Electrical barrier inside the rear of a 48 V motor, used in two places with one shape. All sizes are about the motor's axis.
- Place one: on the coil formers, whose tops form a ring from radius 16.4 outward, inside an octagonal wall 42.8 across flats. Clipped solder joints hang 0.5 mm above those tops.
- Place two: on the floor of the metal housing, under the leads. A hub stands there, 29.6 across with its foot radius. Four bosses at 45° to the cable come in to radius 21.3.
- It must stay put without screws.
- Neighbouring coils reach up to 130 °C.
- 40,000 a year.

Only 0.5 mm is free under the solder joints, which rules out a moulded part. Polyester film 0.25 thick leaves another 0.25 of air, and insulates 48 V easily. Self-adhesive film also holds itself in both places, and a ring like this is die-cut from the roll.

To use one die, I take the tighter limit of the two places on each edge. The hub's foot sets the bore at 30. Outside, the octagon is 41.6 across flats. That leaves 0.6 a side to the formers' wall and 0.5 to the bosses, which face its flats. The corners are rounded to 2 mm.

The part in CadQuery (millimetres):

```python
"""Coil cover. A second one serves as the insulating washer between the coils and the joints of the leads."""

import cadquery as cq

POLES = 8
FILM_T = 0.25
FILM_AF = 41.6
FILM_BORE = 30
FILM_R = 2

cover = (
    cq.Workplane("XY")
    .polygon(POLES, FILM_AF, circumscribed=True)
    .extrude(FILM_T)
    .edges("|Z")
    .fillet(FILM_R)
    .faces(">Z")
    .workplane(origin=(0, 0, 0))
    .hole(FILM_BORE)
)

result = cover
```
